- Closes the floor and back of a robot's front scanner slot, and carries control electronics behind it.
- Datum: lift axis; y = 0 amidships, front −y; z = 0 on the lower pillars' tops.
- M5 pillars: (±250,−288) at z 0, (±277,−199) at z 50.
- The skirt round it is 570 wide inside and reaches y −333. Inside, its end is bowed at radius 1240, with corners of radius 33.
- The slot must stay open from z 2 to 30. Its roof's flange bears at y −266, with M4 screws at x ±38 and ±250, z 16.
- Scanner body 80 × 80, centred at y −292, from z 32 up.
- Caster pads 84 × 64 at (±100,−248) swing up to z 19.
- Electronics, 2 kg: M3 on 110×58 at (−206,−223); M4 on 104×40 at (−86,−219), on 184×28 at (70,−226), and at (180,−224), (248,−224).
- The shell's feet stand on the shelf's two ends, from y −240 to −186 over the upper pillars, and hook its rear edge at y −186.
- Indoors; 300 a year.

Slot floor, back wall and electronics shelf follow each other in steps, so one 2 mm sheet of DC01 with two bends makes all three. The 50 mm step between the pillar heights becomes the wall, and it stiffens the shelf.

The outline is laser-cut 1 mm inside the skirt. Windows 96 mm wide and 22 mm high let the caster pads swing through, with 3 mm above them at full swing. A cut-out with 2 mm round the scanner's body clears the wall and the shelf's front edge.

Two millimetres is too thin to tap, so the M4 points get clinch nuts and the circuit board gets clinched standoffs. Their holes are drilled to size in a jig, because those fasteners need a close fit. The lip that a hand can reach in the slot gets a 0.4 mm chamfer, which is milled and not drawn in the program, and the whole piece is coated black.

The part in build123d (millimetres):

```python
"""Front liner."""

from build123d import *

LOW = (Align.CENTER, Align.CENTER, Align.MIN)
SIDES = (-1, 1)
CLEARANCE = {3: 3.4, 4: 4.5, 5: 5.5, 6: 6.6, 8: 9, 10: 11, 12: 13.5}
SHEET = 2
CLINCH_HOLE, STANDOFF_HOLE = {4: 5.4, 5: 6.4}, 4.2  # for self-clinching nuts and standoffs M3, which carry the threads in sheet


def corners(across, along, about=(0, 0)):
    return [(about[0] + i * across / 2, about[1] + j * along / 2) for i in SIDES for j in SIDES]


HALF_L = 343
BOW_R = 1250
BOW_Y = BOW_R - HALF_L  # centre of each bowed end, beyond the middle
RIM_Z = 97
LOW_SLOT_Z = 125
SKIRT_L = 335
SKIRT_R = 35
LINER_W, LINER_Y, TRAY_Z, TRAY_Y = 284, 264, 147, 186
TRAY_TONGUE_X, TRAY_TONGUE_Y = (165, 273), 118  # only on the rear liner
CASTER_WINDOW, CASTER_WINDOW_Z = (96, 72), 117  # the casters' pads swing through the back of the slots, behind the scanners' fields
ROOF_SCREWS = (-250, -38, 38, 250)
ROOF_SCREW_Z = 111
SCANNER_Y = 302
LOW_SCANNER = (80, 80, 66)
LOW_SCANNER_BACK = 10
SHORT_PILLAR, LONG_PILLAR = (250, 288), (277, 199)
ROCKER_X = 185
CASTER_Y = 248
BEAM_Y = -248
FRONT_CASTER_X = 100
BATTERY = (235, 115, 210)
BOARD_AT = (-206, -223)
BOARD_SCREWS = corners(110, 58)
SAFETY_AT = (-86, -219)
SAFETY_SCREWS = corners(104, 40)
CONTROLLER_AT = (70, -226)
CONTROLLER_SCREWS = corners(184, 28)
NETWORK_AT = (214, -224)
NETWORK_SCREWS = [(-34, 0), (34, 0)]


def outline(half_w, half_l, corner):
    """The robot's plan: straight sides, bowed ends, round corners."""
    with BuildSketch() as plan:
        Rectangle(2 * half_w, 2 * BOW_R)
        for end in SIDES:
            with Locations((0, end * BOW_Y)):
                Circle(BOW_Y + half_l, mode=Mode.INTERSECT)
        fillet(plan.vertices(), corner)
    return plan.sketch


def bent(path, t):
    """The section of a sheet that lies left of a path; its square bends have one thickness as inside radius."""
    spots = [Vector(spot) for spot in path]
    ways = [(b - a).normalized() for a, b in zip(spots, spots[1:])]
    lefts = [Vector(), *(Vector(-way.Y, way.X) * t for way in ways), Vector()]
    others = [spot + before + after for spot, before, after in zip(spots, lefts, lefts[1:])]
    with BuildSketch() as section:
        Polygon(*spots, *others[::-1], align=None)
        for spot, other, before, after in zip(spots[1:], others[1:], ways, ways[1:]):
            outside, inside = (spot, other) if before.cross(after).Z > 0 else (other, spot)
            fillet(section.vertices().sort_by_distance(inside)[0], t)
            fillet(section.vertices().sort_by_distance(outside)[0], 2 * t)
    return section.sketch


def spread(places, spots, z=0, turn=Rot()):
    """A place at each spot of a pattern, in each of the places."""
    return [Location(place) * Pos(x, y, z) * turn for place in places for x, y in spots]


def plan_of(places):
    return [(place.position.X, place.position.Y) for place in places]


CASTERS = [Pos(side * x, y) for x, y in ((ROCKER_X, CASTER_Y), (FRONT_CASTER_X, BEAM_Y)) for side in SIDES]
SHORT_PILLARS, LONG_PILLARS = ([(side * x, end * y) for end in SIDES for side in SIDES] for x, y in (SHORT_PILLAR, LONG_PILLAR))
FRONT_TRAY_M3 = plan_of(spread([Pos(*BOARD_AT)], BOARD_SCREWS))
FRONT_TRAY_M4 = plan_of(spread([Pos(*CONTROLLER_AT)], CONTROLLER_SCREWS) + spread([Pos(*NETWORK_AT)], NETWORK_SCREWS) + spread([Pos(*SAFETY_AT)], SAFETY_SCREWS))


def liner_plan():
    return outline(LINER_W, SKIRT_L - SHEET - 1, SKIRT_R - SHEET)


end = -1
tray_holes = {STANDOFF_HOLE: FRONT_TRAY_M3, CLINCH_HOLE[4]: FRONT_TRAY_M4}

floor = RIM_Z - SHEET
path = [(-HALF_L, 0), (-LINER_Y, 0), (-LINER_Y, TRAY_Z - SHEET - floor), (-TRAY_Y, TRAY_Z - SHEET - floor)]
with BuildPart() as liner:
    with BuildSketch(Plane((0, 0, 0), (0, -end, 0), (-end, 0, 0))):
        add(bent(path, SHEET))
    extrude(amount=LINER_W, both=True)
    with BuildSketch():
        add(liner_plan())
    extrude(amount=TRAY_Z - floor, mode=Mode.INTERSECT)
    if end > 0:  # only on the rear liner: room for the battery, and a tongue for the fuses
        with Locations((0, 0, TRAY_Z - floor - 4 * SHEET)):
            Box(BATTERY[0] + 15, 2 * HALF_L, 4 * SHEET, align=LOW, mode=Mode.SUBTRACT)
        with BuildSketch(Plane.XY.offset(TRAY_Z - floor)):
            with Locations((TRAY_TONGUE_X[0], TRAY_Y)):
                RectangleRounded(TRAY_TONGUE_X[1] - TRAY_TONGUE_X[0], 2 * (TRAY_Y - TRAY_TONGUE_Y), 5, align=(Align.MIN, Align.CENTER))
        extrude(amount=-SHEET)
    with Locations((0, end * (SCANNER_Y - LOW_SCANNER_BACK), LOW_SLOT_Z - floor)):  # room for the scanner
        Box(LOW_SCANNER[0] + 4, LOW_SCANNER[1] + 4, TRAY_Z, align=LOW, mode=Mode.SUBTRACT)
    with Locations(*CASTERS):
        Box(*CASTER_WINDOW, CASTER_WINDOW_Z - floor, align=LOW, mode=Mode.SUBTRACT)
    with Locations(*[(x, y) for x, y in SHORT_PILLARS + LONG_PILLARS if y * end > 0]):
        Hole(CLEARANCE[5] / 2)
    with Locations(*[Pos(x, end * LINER_Y, ROOF_SCREW_Z - floor) * Rot(90, 0, 0) for x in ROOF_SCREWS]):
        Cylinder(CLINCH_HOLE[4] / 2, 4 * SHEET, mode=Mode.SUBTRACT)
    for d, spots in tray_holes.items():
        with Locations(*spots):
            Hole(d / 2)

result = liner.part
```
